Cover film leaves a tape feeder between two meshing gears that grip and crimp it; needed here is the undriven one, 4,000 a year. It turns on a zinc post of 5.9 mm that stands on a face at z 8.5 from the feeder's back plane and ends at z 12.5 under a washer of 9 x 0.8 mm, and it meshes at 24.4 mm centre distance with an acetal gear of module 0.8 and 36 teeth, which lie at z 8.6 to 14.1, have no backlash allowance, taper by 0.5° toward the back and end at a flange of 34.5 mm. A spring presses the gears together with 6.4 N, the film runs at 115 mm/s and pulls with up to 5 N, and the nip must stay dry at 15 to 35 °C.

The centre distance leaves a pitch radius of 24.4 - 14.4 = 10 mm, so the gear has 25 teeth of module 0.8. Its teeth taper by 0.5° too, but toward the front. The two tapers cancel along the tooth and leave an even gap of 5.5 x tan 0.5° = 0.05 mm on each flank for the film to fill. The same taper lets the gear leave its mould.

PA6 can run dry on the zinc post and against acetal. Under the spring, the bore sees 6.4 / (5.9 x 3.8) = 0.3 MPa. Moulding makes teeth, recess and bore in one shot.

The front ends at z 13.9, 0.2 mm behind the drive gear's flange, which overlaps these teeth. A recess 15 mm across and 1.5 mm deep clears the washer. From the back, a 15 mm hollow leaves a web and, behind it, a rim of about 1.5 mm, so that thick sections do not sink and distort the teeth. For the washer alone, a front recess of 13 mm would do, but the rim round it would be 9 - 6.5 = 2.5 mm thick under the tooth roots and could still sink. At 15 mm, the recess leaves 9 - 7.5 = 1.5 mm there too. The hub keeps its full 3.8 mm length on the post, with 0.1 mm of play at each end and a bore of 6.1 mm.

CAD program (FreeCAD, mm):

```python
"""Idler gear."""

import math
import FreeCAD as App
import Part
from FreeCAD import Vector


def polar(r, angle):
    return Vector(r * math.cos(math.radians(angle)), r * math.sin(math.radians(angle)), 0)


WIDTH = 15
MOULD_DRAFT = 1
ROOT_R = 0.5
MOULDED_RUN = 0.1
END_PLAY = 0.1
WALL = 1.5
NIP_MODULE = 0.8
IDLER_TEETH = 25
TOOTH_DRAFT = 0.5
NIP_W = 8.6
FLANGE_W = 14.1
IDLER_CORE_D = 15
IDLER_POST_D, IDLER_POST_W, IDLER_FACE, IDLER_RECESS_D = 6, 12.5, FLANGE_W - 0.2, 15


def cored(d, w0, w1, draft, radius):
    """A round core, d across at w0 and narrowing to a rounded far end at w1."""
    h = abs(w1 - w0)
    solid = Part.makeCone(d / 2, d / 2 - h * math.tan(math.radians(draft)), h,
                          Vector(0, 0, w0), Vector(0, 0, 1 if w1 > w0 else -1))
    return solid.makeFillet(radius, [e for e in solid.Edges if abs(e.CenterOfMass.z - w1) < 0.01])


def meet(c1, r1, c2, r2, corner):
    """Where two circles cross, on the same side of their centre line as corner."""
    along = c2 - c1
    distance = along.Length
    along = along / distance
    across = Vector(-along.y, along.x, 0)
    if across.dot(corner - c1) < 0:
        across = -across
    x = (r1 ** 2 - r2 ** 2 + distance ** 2) / (2 * distance)
    return c1 + along * x + across * math.sqrt(max(r1 ** 2 - x ** 2, 0))


def gear(module, teeth, w, inset=0):
    """Outline at level w of involute teeth of 20 degrees, the first on +x, drawn in by inset; the gaps have round bottoms."""
    pitch = module * teeth / 2
    base, tip, root = pitch * math.cos(math.radians(20)), pitch + module, pitch - 1.25 * module
    start = max(base, pitch - 0.9 * module)
    middle = (start + tip) / 2

    def half(r):
        roll = math.acos(base / r)
        return math.degrees(math.pi * module / 2 / (2 * pitch) + math.tan(math.radians(20)) - math.radians(20)
                            - math.tan(roll) + roll)

    # Each arc: first point, middle point, centre, radius and inset radius
    arcs = []
    for k in range(teeth):
        at = 360 * k / teeth
        for places, change in (
            (((start, -half(start)), (middle, -half(middle)), (tip, -half(tip))), -inset),
            (((tip, -half(tip)), (tip, 0), (tip, half(tip))), -inset),
            (((tip, half(tip)), (middle, half(middle)), (start, half(start))), -inset),
            (((start, half(start)), (root, 180 / teeth), (start, 360 / teeth - half(start))), inset),
        ):
            points = [polar(r, at + a) for r, a in places]
            circle = Part.Circle(*points)
            arcs.append((points[0], points[1], circle.Center, circle.Radius, circle.Radius + change))

    corners = []
    for i, (first, _, centre, _, radius) in enumerate(arcs):
        before = arcs[i - 1]
        corners.append(meet(before[2], before[4], centre, radius, first))

    up = Vector(0, 0, w)
    edges = []
    for i, (_, mid, centre, r, radius) in enumerate(arcs):
        mid = centre + (mid - centre) * (radius / r)
        edges.append(Part.Arc(corners[i] + up, mid + up, corners[(i + 1) % len(corners)] + up).toShape())
    return Part.Wire(edges)


top, web = IDLER_FACE, IDLER_POST_W - END_PLAY
floor = web - WALL

# Toothed rim, narrowing towards the top
inset = (top - NIP_W) * math.tan(math.radians(TOOTH_DRAFT))
wheel = Part.makeLoft([gear(NIP_MODULE, IDLER_TEETH, NIP_W),
                       gear(NIP_MODULE, IDLER_TEETH, top, inset)], True, True)
wheel = wheel.cut(cored(IDLER_CORE_D, NIP_W, floor, MOULD_DRAFT, ROOT_R))

# Boss around the post, with a rounded foot on the web
boss_r = IDLER_POST_D / 2 + WALL
foot_r = boss_r + (floor - NIP_W) * math.tan(math.radians(MOULD_DRAFT))
boss = Part.makeCone(boss_r, foot_r, floor - NIP_W, Vector(0, 0, NIP_W))
wheel = wheel.fuse(boss).removeSplitter()
foot = [e for e in wheel.Edges
        if abs(e.CenterOfMass.z - floor) < 0.01 and abs(e.Length - 2 * math.pi * foot_r) < 0.01]
wheel = wheel.makeFillet(ROOT_R, foot)

# Recess in the top and the hole for the post
wheel = wheel.cut(cored(IDLER_RECESS_D, top, web, MOULD_DRAFT, ROOT_R))
wheel = wheel.cut(Part.makeCylinder((IDLER_POST_D + MOULDED_RUN) / 2, WIDTH))

result = wheel
Part.show(result)
```
